Eight disposable tips sit on cones 9 mm apart, and this part slides 7 mm down to strip them with at most 30 N at the thumb, of which return springs take about 6 N. Heights are from the cones' ends, 3.1 mm across and widening 0.07 mm per mm: the tips' 4.8 mm collars end at 5 mm but rise 1 mm while being fitted, and each tip lets go at about 3.9 N and is free after 0.4 mm; the housing's nose, 72.4 x 9.4 mm, begins at 14.2 mm and steps outward at 25 mm. The driving yoke's spine, 23 mm wide, ends at 24.8 mm, with a tongue 3 x 14.8 mm, centred 11.7 mm before the row, down to 12.7 mm, and sprung prongs to 12.3 mm, 0.55 mm proud below 14.6 mm; a hurried thumb gives 35 N; removed by hand, steamed at 121 °C; 5,000 a year.

Stripping all eight tips together would take 8 x 3.9 + 6 = 37 N, over the 30 N allowed. So the tips come off in pairs. The pads under the bar end at 6.25 mm for the middle pair and 0.25 mm higher for each pair outward. A tip is free after 0.4 mm, so at most two pairs hold at once: 4 x 3.9 + 6 = 22 N.

The lowest pads stay 0.25 mm clear of a collar that rises 1 mm during fitting. Each pad has a 4 mm bore, which passes the 3.6 mm cone and still bears on 0.4 mm of the collar all round.

The rest is an open tray with a 1.8 mm floor that slides round the housing's nose. In front, a socket of 3.1 x 15.2 mm takes the yoke's tongue, with about 2.2 mm of wall behind it against tilting. Two windows through the floor catch the barbs. Core and cavity meet in them, so the mould needs no slides. It is injection moulded in PP, which bears steam; the socket under 35 N is to be tested.

CAD program (CadQuery, mm):

```python
"""Ejector bar."""

from math import cos, radians, sin, tan
import cadquery as cq

DRAFT = 0.6
SLOPE = tan(radians(DRAFT))
CHANNELS = 8
PITCH = 9
CHANNEL_Y = [PITCH * (i - (CHANNELS - 1) / 2) for i in range(CHANNELS)]
TIP_SEAT = 5
BAR_FACE = 9.5
BAR_TOP = 24.8
PADS = [(y, TIP_SEAT + 1.25 + 0.25 * (abs(y) // PITCH)) for y in CHANNEL_Y]  # ends 1.25 to 2 above the seated tips
WALL = 1.8
FULLNESS = 2.8
SPINE_W = 23
SPINE_OUT = 15
TONGUE = 3
TONGUE_IN = 10.2
TONGUE_W = 14.8
TONGUE_END = 12.7
BARB = 14.6


def turned(*points):
    """A body of revolution about z from (radius, height) corners."""
    return cq.Workplane("XZ").polyline(points).close().revolve(360, (0, 0), (0, 1))


def peg(d, z0, z1):
    """A drafted round, d across at z0 and narrowing toward z1."""
    return turned((0, z0), (d / 2, z0), (d / 2 - SLOPE * abs(z1 - z0), z1), (0, z1))


def oval(z, back, front, half, n=2.0):
    """A smooth section at height z, from x = -back to x = front; n is 2 for an ellipse and more for a fuller one."""
    points = []
    for k in range(24):
        c, s = cos(radians(15 * k + 37.5)), sin(radians(15 * k + 37.5))
        r = (abs(c) ** n + abs(s) ** n) ** (-1 / n)
        points.append(cq.Vector((front if c > 0 else back) * r * c, half * r * s, z))
    edge = cq.Edge.makeSpline(points, periodic=True, parameters=list(range(25)))
    return cq.Wire.assembleEdges([edge])


def lofted(*sections):
    return cq.Workplane(obj=cq.Solid.makeLoft(list(sections), True))


def spine_section(inner):
    """The crowned spine, from x = -inner outward; its face toward the row is drafted both ways."""
    half, edge = SPINE_W / 2, -inner - SLOPE * SPINE_W / 2
    return (
        cq.Sketch()
        .segment((0.7 - SPINE_OUT, half), (edge, half))
        .segment((-inner, 0))
        .segment((edge, -half))
        .segment((0.7 - SPINE_OUT, -half))
        .arc((0.7 - SPINE_OUT, -half), (-SPINE_OUT, 0), (0.7 - SPINE_OUT, half))
        .assemble()
        .vertices("<X")
        .fillet(1.5)
    )


def make_ejector_bar():
    floor, slot = BAR_FACE + WALL, -TONGUE_IN - TONGUE / 2

    # the spine's end, rounded off toward the tips
    spine = (
        cq.Workplane("XY", origin=(0, 0, BAR_TOP))
        .placeSketch(spine_section(8))
        .extrude(BAR_FACE - BAR_TOP, taper=1)
    )
    socket = (
        cq.Workplane("XY", origin=(-SPINE_OUT, 0, BAR_FACE))
        .box(SPINE_OUT, 2 * SPINE_W, BAR_TOP - BAR_FACE, centered=(False, True, False))
        .edges("<X and <Z")
        .fillet(5)
        .intersect(spine)
    )

    backing = (  # backs the tongue
        cq.Workplane("XY", origin=(slot, 0, BAR_FACE))
        .rect(TONGUE + 4.8, TONGUE_W + 5)
        .extrude(BAR_TOP, taper=DRAFT)
    )
    room = lofted(
        oval(floor, 8.6, 8.6, 36.8, FULLNESS),
        oval(BAR_TOP + 1, 9.2, 9.2, 37.2, FULLNESS),
    ).cut(backing)

    bar = (
        lofted(
            oval(BAR_FACE, 10.4, 10.4, 38.6, FULLNESS),
            oval(BAR_TOP, 10.9, 10.9, 38.9, FULLNESS),
        )
        .faces("<Z")
        .edges()
        .fillet(2)
        .union(socket)
        .cut(room)
    )

    for y, end in PADS:  # stepped pads strip the tips in pairs
        bore = turned((0, end), (2, end), (2.15, floor), (0, floor))
        bar = bar.union(peg(6.6, BAR_FACE, end).translate((0, y, 0))).cut(bore.translate((0, y, 0)))

    # socket and catches for the yoke
    yoke_socket = (
        cq.Workplane("XY", origin=(slot, 0, BAR_TOP))
        .rect(TONGUE + 0.1, TONGUE_W + 0.4)
        .extrude(TONGUE_END - 0.2 - BAR_TOP, taper=DRAFT)
    )
    catches = (
        cq.Workplane("XY", origin=(slot, 0, BAR_FACE))
        .pushPoints([(0, 0.5 - TONGUE_W / 2), (0, TONGUE_W / 2 - 0.5)])
        .rect(TONGUE + 0.1, 2.8)
        .extrude(BARB - BAR_FACE, taper=DRAFT)
    )
    return bar.cut(yoke_socket).cut(catches)


result = make_ejector_bar()
```
